Identifies a hydraulic motor for its whole life.

- Place: a flat recess in the cast housing, 47 x 33 mm with 3 mm corners. Its centre is the datum.
- Fixing: four grooved pins of 2 mm diameter with 3.6 mm heads, driven into holes at 40 x 26 mm. The pins are 5 mm long and their holes 6 mm deep.
- No load.
- Weather, oil, mud and wash-down.
- 3,000 a year.

The plate must not rust and has nothing to carry, so thin aluminium is enough. It is blanked from 0.5 mm sheet with its holes and then painted. At that thickness 4.5 mm of each 5 mm pin still goes into the housing.

The outline is 46 x 32 mm, which leaves 0.5 mm all round in the recess, so the plate drops in without fitting. Its 3 mm corners follow those of the recess.

The four holes are 2.2 mm. They pass the 2 mm pins with a little play for position, and the 3.6 mm heads cover them. About 1.9 mm of metal remains between each hole and the edge.

A blank plate would identify nothing. Before it is riveted on, the motor's type and serial number are therefore engraved through the paint, in two lines of characters 3 mm high and 0.1 mm deep in the aluminium, so that they outlast oil, mud and wash-down. Under them 0.4 mm of metal remains. The pin heads reach in to 11.2 mm from the plate's long centre line and the characters end about 6 mm from it, so the heads cover none of them. The serial number in the program is a sample: each plate gets that of its own motor.

CAD program (CadQuery, mm):

```python
"""Nameplate."""

import cadquery as cq

PLATE_SIZE = (46, 32)
PLATE_CORNER = 3
PLATE_THICK = 0.5
RIVET_GRID = (40, 26)
RIVET_HOLE = 2.2
TYPE_LINE = "MOTOR 160 cm3"
SERIAL_LINE = "No. 000001"  # a sample: each motor has its own
CHARACTER_HEIGHT = 3
FONT_SIZE = CHARACTER_HEIGHT / 0.72  # capitals and digits stand 0.72 of the font size high
LINE_PITCH = 8
ENGRAVING_DEPTH = 0.1

result = (
    cq.Workplane("XY")
    .box(*PLATE_SIZE, PLATE_THICK, centered=(True, True, False))
    .edges("|Z")
    .fillet(PLATE_CORNER)
    .faces(">Z")
    .workplane(origin=(0, 0, PLATE_THICK))
    .rarray(*RIVET_GRID, 2, 2)
    .hole(RIVET_HOLE)
    .center(0, LINE_PITCH / 2)
    .text(TYPE_LINE, FONT_SIZE, -ENGRAVING_DEPTH)
    .center(0, -LINE_PITCH)
    .text(SERIAL_LINE, FONT_SIZE, -ENGRAVING_DEPTH)
)
```
